Water at 100 bar enters a spraying drone here, from a pressure-washer hose with an M22 × 1.5 nut and a 14 mm plug. The other end screws into a valve's G 1/4 port, 11 mm deep, on a self-centring bonded seal 20.6 mm across and 2.03 mm thick. Measured from the valve's face, the outside of a box's wall is 34 mm away, with a slot 15 mm wide for this piece, and the hose's coupling and the spanner must stay outside it. A hanging hose can pull down on the coupling end with 110 N, and 300 pieces are needed a year.

All its faces but the spanner flats are round, so it is turned from 25 mm hexagon bar. C360 brass cuts freely and suits water and the hose's nut.

The stud is 12 mm long, and with the seal under it reaches 10 mm into the port. Its 21 mm collar covers the seal, and a relief 11 mm across gives the seal's lip its place. A 14.4 mm neck passes the slot with 0.3 mm a side. The hexagon starts 36 mm from the valve, 2 mm outside the box, and the M22 thread follows it with a 14 mm socket, 12 mm deep.

The relief is the weakest section. With a 6 mm bore its section modulus is 119 mm³, so 110 N at 60.5 mm gives 56 MPa, and 100 bar over the port's 13.2 mm thread pulls with 1.4 kN, or 20 MPa more. Around the socket, under the thread's root, 100 bar gives about 29 MPa. Both are well within half-hard brass.

The part in build123d (millimetres):

```python
"""Inlet nipple. G 1/4 into the valve, its collar on the seal; M22 x 1.5 with a 14 mm socket for the supply hose's pressure-washer coupling. Its origin is on the collar's sealing face, 2.03 mm out from the valve's face, and z runs outward to the hose"""

from build123d import *

G14 = 13.157
G14_STUD = 12
INLET_NECK, INLET_HEX, INLET_FLATS, INLET_L = 34, 8, 25, 58
THREAD_RELIEF = (11, 2.5)  # under the stud's collar: diameter, length; the seal's centring lip lies in it


def turned(profile, axis=Axis.Z):
    """A body of revolution from (radius, position) points."""
    points = [(r, 0, h) if axis == Axis.Z else (h, r, 0) if axis == Axis.X else (r, h, 0) for r, h in profile]
    return Solid.revolve(Face(Wire.make_polygon(points)), 360, axis)


INLET_COLLAR = 3
G14_END = [(G14 / 2 - 1, -G14_STUD), (G14 / 2, 1 - G14_STUD), (G14 / 2, -THREAD_RELIEF[1]), (THREAD_RELIEF[0] / 2, -THREAD_RELIEF[1]), (THREAD_RELIEF[0] / 2, 0), (10.5, 0)]
INLET_PROFILE = [*G14_END, (10.5, INLET_COLLAR), (7.2, INLET_COLLAR), (7.2, INLET_NECK), (14, INLET_NECK),
                 (14, INLET_NECK + INLET_HEX), (9.8, INLET_NECK + INLET_HEX), (9.8, INLET_NECK + INLET_HEX + 3), (11, INLET_NECK + INLET_HEX + 3), (11, INLET_L - 1.2), (9.8, INLET_L)]

with BuildPart() as nipple:
    add(turned([(3, -G14_STUD), *INLET_PROFILE, (7.5, INLET_L), (7, INLET_L - 0.5), (7, INLET_L - 12), (3, INLET_L - 12)]))
    with BuildSketch(Plane.XY.offset(-G14_STUD)):
        RegularPolygon(INLET_FLATS / 2, 6, major_radius=False)
    extrude(amount=INLET_L + G14_STUD, mode=Mode.INTERSECT)

result = nipple.part
```
